A small indoor quadcopter needs a bumper over its two left propellers that also serves as its landing legs. Datum: craft centre, on top of the main plate; nose -x, left -y, up z; mm.

- It rests on three supports whose tops share one plane: z 7.7 at y -12.4, falling outward at 28 degrees.
- Upright M2 countersunk screws, heads 4 across: (-28, -8.4), (0, -18), (48.8, -15). Heads may stand at most 1 mm proud.
- The middle support has a shoulder, |x| up to 2.9, which rises square to that plane from y -12.7.
- The battery lies just inboard: x -24.4 to 35.6, out to y -8.8, z 1.6 to 15.4.
- Propeller discs: 45 across, at (±28.3, -28.3), z -15.4 to -10.8. A level craft's guard must meet a wall before they do, and let air through.
- Soft feet grip its outer corners, above floor points (±40, -55.6).
- A 2.4 GHz wire aerial is taped beneath, along x 0, and mustn't be shielded.
- Hard landing: 5 N up at one foot.

Three supports in one plane let the guard be a flat sheet, laid at their slope. Carbon would shield the aerial, so I take glass-epoxy (FR4), 2 mm thick, drilled and routed.

Two large windows leave a rim and a middle rib 4.2 mm wide, which carries the aerial. The rear edge stands 2.5 mm beyond the blade tips, and the other outer edges stand further out. The side rail is 2.5 mm wide. If it took the whole landing load, the bending stress would be 5 x cos 28° x 38.5 / (2.5 x 2²/6) = 102 MPa, which the laminate carries.

An ear reaches in to the front screw, and a notch clears the middle support's shoulder by 0.45 mm. The upright screws' countersinks are cut 28 degrees off square and start 0.4 mm down, so that the cone bears on the low side too; there the head stands 0.7 mm proud.

The part in build123d (millimetres):

```python
"""Left guard, drawn flat with its underside on z = 0; x is the craft's.

In the craft it tilts 28 degrees about x, outer edge down, and the upper face's line y = 0 lies at y -12.4, z 10.
"""

import math
from build123d import *

STACK_PITCH = 25.5  # standard whoop board pattern, M2, turned 45 degrees
STACK_R = STACK_PITCH / math.sqrt(2)
FRONT_X, FRONT_Y = -28, 8.4
TAIL_X, TAIL_Y = 48.8, 15
M2_CLEAR = 2.2
GUARD_T = 2
GUARD_SLOPE = 28
GUARD_Y = 12.4
GUARD_HALF, GUARD_RAIL, RIB_W, NOTCH_S = 53.3, 2.5, 4.2, 1.9
KNEE_S, CORNER_X, CORNER_S, VEE_S = 29, 41.6, 52.2, 45.4
WINDOW_KNEE_S, WINDOW_CORNER_X, WINDOW_CORNER_S, WINDOW_VEE_S = 28.2, 40.2, 49.4, 43.2
GUARD_EDGE = [(-55.4, 8, 2), (-49.6, -2.9, 1.5), (-34, -2.9, 1.5), (-30.8, -7.8, 1.5), (-25.6, -7.8, 1.5), (-23.9, 0, 2),
              (-5.3, 0, 1), (-3.6, NOTCH_S, 1), (3.6, NOTCH_S, 1), (5.3, 0, 1), (50, 0, 2), (GUARD_HALF, 2.8, 2),
              (GUARD_HALF, KNEE_S, 3), (CORNER_X, CORNER_S, 3), (0, VEE_S, 12), (-CORNER_X, CORNER_S, 3), (-GUARD_HALF, KNEE_S, 3)]
WINDOW = [(8, GUARD_RAIL, 2), (3.9, 7.8, 2), (3.9, 11.5, 3), (RIB_W / 2, 18, 4), (RIB_W / 2, WINDOW_VEE_S, 4),
          (WINDOW_CORNER_X, WINDOW_CORNER_S, 1.5), (GUARD_HALF - GUARD_RAIL, WINDOW_KNEE_S, 2), (GUARD_HALF - GUARD_RAIL, 10.4, 1)]
REAR_WINDOW = WINDOW + [(48.6, 9.9, 1), (43, 4.7, 1), (42.8, GUARD_RAIL, 1)]
FRONT_WINDOW = [(-x, s, r) for x, s, r in WINDOW] + [(-46.2, 0.3, 1), (-32.4, 0.3, 1), (-31.2, GUARD_RAIL, 1)]
GUARD_SCREWS = [(FRONT_X, FRONT_Y), (0, STACK_R), (TAIL_X, TAIL_Y)]
SINK_D, SINK_DEPTH = 4.2, 0.4  # upright countersinks, sunk until their cones bear all round in the slope
SIN, COS, TAN = (f(math.radians(GUARD_SLOPE)) for f in (math.sin, math.cos, math.tan))


def outline(corners):
    """A flat face through corners (x, y) or (x, y, radius)."""
    points = [c[:2] for c in corners]
    turn = sum(a[0] * b[1] - a[1] * b[0] for a, b in zip(points, points[1:] + points[:1]))
    with BuildSketch() as face:
        Polygon(*(points if turn > 0 else points[::-1]), align=None)
        for x, y, *radius in corners:
            if radius and radius[0]:
                fillet(face.vertices().sort_by_distance((x, y, 0))[0], radius[0])
    return face.sketch


def guard_plan(side):
    """A guard's outline and windows, flat."""
    with BuildSketch() as plan:
        add(outline([(x, side * s, r) for x, s, r in GUARD_EDGE]))
        for window in (FRONT_WINDOW, REAR_WINDOW):
            add(outline([(x, side * s, r) for x, s, r in window]), mode=Mode.SUBTRACT)
    return plan.sketch


def guard_sink_places(side):
    """The rims of a guard's countersinks, with z upright in the craft."""
    return [Pos(x, side * (y - GUARD_Y) / COS, GUARD_T) * Rot(side * GUARD_SLOPE, 0, 0) * Pos(0, 0, -SINK_DEPTH) for x, y in GUARD_SCREWS]


side = -1

with BuildPart() as guard:
    extrude(guard_plan(side), amount=GUARD_T, dir=(0, 0, 1))
    with Locations(*guard_sink_places(side)):
        CounterSinkHole(M2_CLEAR / 2, SINK_D / 2, 2 * GUARD_T, counter_sink_angle=90)

result = guard.part
```
